This hub stays on a crawler's axle and carries a wheel that crews pull off by hand in sewage and grit. From the axle's 11.8 mm shoulder, the 10 mm journal runs 12 mm outward to an end tapped M5, with a round-ended 3 x 3 x 10 key centred at 6 mm and standing 1.2 mm proud; the wheel has a 22 mm bore up to 37 mm and, over the first 5 mm, a socket of three rounded lobes, each of 8 mm radius centred 8.5 mm off the axis. In the wheel's centre sits a push-button ball lock, 15.9 mm thick, which reaches in to 23 mm and has 4 mm balls that stand 0.65 mm out of it at 29 mm. One wheel may take the full 5 Nm of its side, and the yearly need is 1,600.

The wheel has to slide off by hand yet drive without play that grows, so torque and retention are kept apart. Three lobes at the inner end, 0.1 mm smaller than their socket, drive. A plain 21.96 mm cylinder out to 36 mm guides the wheel and carries its weight.

The ball lock needs a 16 mm bore. In it an 18 mm groove from 27 to 30.7 mm catches the balls and leaves a wall of 2 mm.

The inner bore is 10 mm and ends 0.3 mm past the axle. A washer under the M5 screw therefore presses the hub against the axle's shoulder, not the axle's own end. At 5 Nm the key bears 1,000 N / (1.2 x 7 mm) = 119 MPa.

Stainless 303 cuts freely and stands up to sewage if it is rinsed after use; left under wet dirt, it pits sooner than 304. The hub is turned and reamed, then the lobes are milled and the keyway broached.

The part in build123d (millimetres):

```python
"""Long hub. z runs outward along the axle from the crawler's centre plane; the axle's shoulder lies at z = 56."""

from math import cos, radians, sin
from build123d import *

LEAD_IN = 0.4
SLIP = 0.04
JOURNAL_D = 10
AXLE_END = 68
HUB_FROM, LOBE_TO, HUB_D, LONG_HUB_END, LATCH_D, LATCH_Y = 56, 61, 22, 92, 16, 85
CUT = Mode.SUBTRACT


def circle_of(radius, count, start=0):
    return [(radius * cos(a), radius * sin(a)) for a in (radians(start + 360 * k / count) for k in range(count))]


def turned(*points, mode=Mode.ADD):
    """Revolves the outline through (radius, z) about z."""
    revolve(Face(Wire.make_polygon([(r, 0, z) for r, z in points])), Axis.Z, mode=mode)


def stepped(start, *steps, bore=False, edge=LEAD_IN):
    """A shaft, or a bore, from z = start through steps (diameter, z at its end); its open corners are chamfered."""
    way = -1 if bore else 1
    radii = [-way * 1000, *(d / 2 for d, _ in steps), -way * 1000]
    points, z0 = [(0, start)], start
    for k, (d, z1) in enumerate(steps):
        r = d / 2
        first, last = (edge and z1 - z0 > 2.4 * edge and way * (r - other) > 2.6 * edge for other in (radii[k], radii[k + 2]))
        points += [(r - way * edge, z0), (r, z0 + edge)] if first else [(r, z0)]
        points += [(r, z1 - edge), (r - way * edge, z1)] if last else [(r, z1)]
        z0 = z1
    turned(*points, (0, z0), mode=CUT if bore else Mode.ADD)


def ring(inner, outer, z0, z1, mode=Mode.ADD):
    turned((inner / 2, z0), (outer / 2, z0), (outer / 2, z1), (inner / 2, z1), mode=mode)


def keyway_top(d, width):
    return d / 2 + 0.4 * width + 0.2


def keyway(d, width):
    """DIN 6885 way through a hub."""
    Box(keyway_top(d, width), width, 400, align=(Align.MIN, Align.CENTER, Align.CENTER), mode=CUT)


def cornered(*corners):
    """A polygon through (x, y) or (x, y, corner radius), anticlockwise."""
    with BuildSketch() as sketch:
        Polygon(*[c[:2] for c in corners], align=None)
        for x, y, radius in (c for c in corners if len(c) == 3):
            fillet(sketch.vertices().sort_by_distance((x, y, 0))[0], radius)
    return sketch.sketch


def lobes(grow=0):
    """The three driving lobes of a hub."""
    corner = 8 + grow
    return cornered(*[(x, y, corner) for x, y in circle_of(8.5 + 2 * corner, 3)])


def hub(end):
    with BuildPart() as body:
        extrude(Plane.XY.offset(HUB_FROM) * lobes(-0.1), LOBE_TO - HUB_FROM)
        stepped(HUB_FROM, (HUB_D - SLIP, end))
    return body.part


with BuildPart() as body:
    add(hub(LONG_HUB_END))
    stepped(HUB_FROM, (JOURNAL_D, AXLE_END + 0.3), (LATCH_D, LONG_HUB_END), bore=True, edge=0.2)
    ring(LATCH_D - 1, LATCH_D + 2, LATCH_Y - 2, LATCH_Y + 1.7, CUT)  # the wheel's latch balls catch here
    keyway(JOURNAL_D, 3)

result = body.part
```
